Two of these, one on each side of a 234 kg robot arm, let a crane hook or sling lift it. Each sits on a vertical machined face and is held by a single 16 mm pin, screwed into the casting, whose 26 mm head clamps it. Taking the pin's axis as datum, the casting ends 19 mm above it; higher up, a tension spring passes 31 mm behind the face, and the hook must stay clear of it. Allow for a jerk of twice the weight, so 2.3 kN straight up on each. They stay on the robot in the weld shop. 2,000 a year.

Plate suits this: 6.35 mm S355, laser cut with hole and window in one go, then bent once. A forged eye bolt would need a thread of its own, while the pin is already there.

The flat foot has a 16.5 mm hole and runs 16 mm up before the bend starts, so the 26 mm head lies wholly on flat metal. Above that the leg leans out by 25°, which takes the hook away from the spring.

The window is 25 x 42 mm. It leaves 12 mm of metal on each side and 11 mm on top. Because of the lean, the load also bends the two side straps: 2.3 kN × 10.6 mm over their section is about 150 MPa, and the pull adds 15. That is under half of the steel's yield. The bar above the window works harder. With the hook at its middle, and taken as resting freely on the straps 42 mm apart, it is bent along the leg by 2.3 kN × cos 25° × 42 mm / 4, which gives 171 MPa, and across it by 2.3 kN × sin 25° × 42 mm / 4, which gives 138 MPa. Its worst corner thus sees about 310 MPa, 87% of the yield of 355 MPa: it holds with the jerk counted, but this is the eye's weakest spot. The outer corners are rounded to 8 mm.

CAD program (CadQuery, mm):

```python
"""Lifting eye, drawn lying down: the pin's axis is z through the origin, x points up on the robot, and z = 0 is the casting's face."""

from math import cos, radians, sin
import cadquery as cq

EYE_SHEET, EYE_WIDTH, EYE_FOOT, EYE_KNEE, EYE_LEG, EYE_LEAN, EYE_RADIUS = 6.35, 66, 18, 16, 50, 25, 6


def knee(sheet, foot, straight, radius, angle, leg, width):
    """A bent strip: flat on z = 0 from x = -foot to straight, then up through the angle."""
    plane = past_knee(sheet, straight, radius, angle)

    def on_leg(along, up):
        point = plane.toWorldCoords((along, 0, up))
        return point.x, point.z

    return (
        cq.Workplane("XZ")
        .moveTo(-foot, 0)
        .lineTo(straight, 0)
        .tangentArcPoint(on_leg(0, 0), relative=False)
        .lineTo(*on_leg(leg, 0))
        .lineTo(*on_leg(leg, sheet))
        .lineTo(*on_leg(0, sheet))
        .tangentArcPoint((straight, sheet), relative=False)
        .lineTo(-foot, sheet)
        .close()
        .extrude(width / 2, both=True)
    )


def past_knee(sheet, straight, radius, angle):
    """The outer face of the leg where the bend ends, x along the leg."""
    c, s = cos(radians(angle)), sin(radians(angle))
    reach = sheet + radius
    return cq.Plane(origin=(straight + reach * s, 0, reach - reach * c), xDir=(c, 0, s), normal=(-s, 0, c))


EYE_LEG_AT = past_knee(EYE_SHEET, EYE_KNEE, EYE_RADIUS, EYE_LEAN)
EYE_WINDOW = (14, EYE_LEG - 11)
EYE_CORNER, EYE_HOLE = 8, 16.5

window = (
    cq.Workplane(EYE_LEG_AT)
    .center(sum(EYE_WINDOW) / 2, 0)
    .placeSketch(cq.Sketch().rect(EYE_WINDOW[1] - EYE_WINDOW[0], EYE_WIDTH - 2 * 12).vertices().fillet(6))
    .extrude(EYE_SHEET)
)

result = (
    knee(EYE_SHEET, EYE_FOOT, EYE_KNEE, EYE_RADIUS, EYE_LEAN, EYE_LEG, EYE_WIDTH)
    .faces("<X or >X")
    .edges("not |Y")
    .fillet(EYE_CORNER)
    .cut(window)
    .cut(cq.Workplane("XY").circle(EYE_HOLE / 2).extrude(EYE_SHEET))
)
```
